A hand prosthesis plugs into a forearm ring and is locked there by balls. This part holds those balls and passes the hand's whole load to them. Heights count from its lower end.

- Twenty 3.5 mm balls at 7.7 mm height, on a 31.5 mm circle, the first at -91°. They lock into the forearm's 35.2 mm groove.
- Forearm bore 34.2 mm, mouth at 13 mm; this part helps to centre the hand there.
- Six forearm dogs on a 25 mm circle, the first at 0°, need 3 mm notches 3.5 mm deep.
- Above: plug body with male thread M30 × 0.5 from 10.2 to 12.8 mm and a shoulder at 13.9 mm.
- Inside: a 28 mm lock sleeve, which slides down until its foot, 27.2 mm across, is at 4.8 mm.
- Outside: a thin ball cage, bore 32.14 mm, from 5.1 to 11.8 mm, bonded on.
- Pull 225 N; wrist torque about 3 N m.
- 300 a year.

The balls press on small spots, so the ring is 420 stainless, turned from tube, hardened, and ground where it fits.

- **Barrel:** 32.1 mm outside, to take the cage with room for adhesive. Over the 29.5 mm bore this leaves a 1.3 mm wall. Between the 3.6 mm ball holes at least 1.0 mm remains, so the pull gives 225 / (20 × 1.0 × 1.3) = 9 MPa.
- **Land:** from 11.8 to 13 mm the ring grows to 34.15 mm. That is 0.05 mm under the forearm's bore, and it centres the hand right at the mouth. Above it a taper narrows to the plug's shoulder.
- **Bore:** threaded from 9.7 mm up. Lower down a cone narrows it from 29.5 to 26.5 mm, and just clears the lowered sleeve.
- **Notches:** six scallops in the bore's wall, at the lower end. They take the torque at 3 / (6 × 0.0125) = 40 N each, and also serve a spanner when the ring is screwed on.

The model, in CadQuery:

```python
"""End ring. The hardened barrel that carries the locking balls, and with them the whole hand. Its notches take the wrist's torque, and the spanner."""

import cadquery as cq

LEAD_IN = 0.3
FINE = 0.5
FOREARM_BORE, FOREARM_MOUTH, PILOT_PLAY = 34.2, 13, 0.05
RING_D, RING_H = 29.5, 5.1
BARREL_D = 32.1
BARREL_TOP = 13.9
RING_THREAD = 30
RING_ROOM = 26.5
RING_CONE = (4, 6)
CAGE_D = FOREARM_BORE - PILOT_PLAY
CAGE_TOP = 11.8
PLUG_D = 33
DOG_D, DOG_R, DOGS, DOG_DEPTH = 3, 12.5, 6, 3.5  # notches for the forearm's dogs
BALL_D, BALL_Z, BALLS, BALL_TURN = 3.5, 7.7, 20, -91
BALL_HOLE = 3.6
RACE_D = 28
SLEEVE_TOP = 10.2
BALL_R = (RACE_D + BALL_D) / 2


def turned(profile):
    """Revolves (diameter, z) corners about Z."""
    return cq.Workplane("XZ").polyline([(d / 2, z) for d, z in profile]).close().revolve(360, (0, 0, 0), (0, 1, 0))


RING_OUTSIDE = [(RING_D - 2 * LEAD_IN, 0), (RING_D, LEAD_IN), (RING_D, RING_H), (BARREL_D - 0.4, RING_H), (BARREL_D, RING_H + 0.2), (BARREL_D, CAGE_TOP), (CAGE_D, CAGE_TOP),
                (CAGE_D, FOREARM_MOUTH), (PLUG_D, BARREL_TOP)]
RING_BORE, RING_TAPPED = [(RING_THREAD - FINE, RING_CONE[1]), (RING_ROOM, RING_CONE[0]), (RING_ROOM, 0)], SLEEVE_TOP - FINE

ring = turned([*RING_OUTSIDE, (RING_THREAD, BARREL_TOP), (RING_THREAD, RING_TAPPED), (RING_THREAD - FINE, RING_TAPPED), *RING_BORE])

notches = cq.Workplane("XY").polarArray(DOG_R, 0, 360, DOGS).circle(DOG_D / 2).extrude(DOG_DEPTH)

ball_hole = cq.Solid.makeCylinder(BALL_HOLE / 2, 5, cq.Vector(-2.5, 0, 0), cq.Vector(1, 0, 0))
ball_holes = (
    cq.Workplane("XY", origin=(0, 0, BALL_Z))
    .polarArray(BALL_R, BALL_TURN, 360, BALLS)
    .eachpoint(lambda loc: ball_hole.moved(loc))
)

result = ring.cut(notches).cut(ball_holes)
```
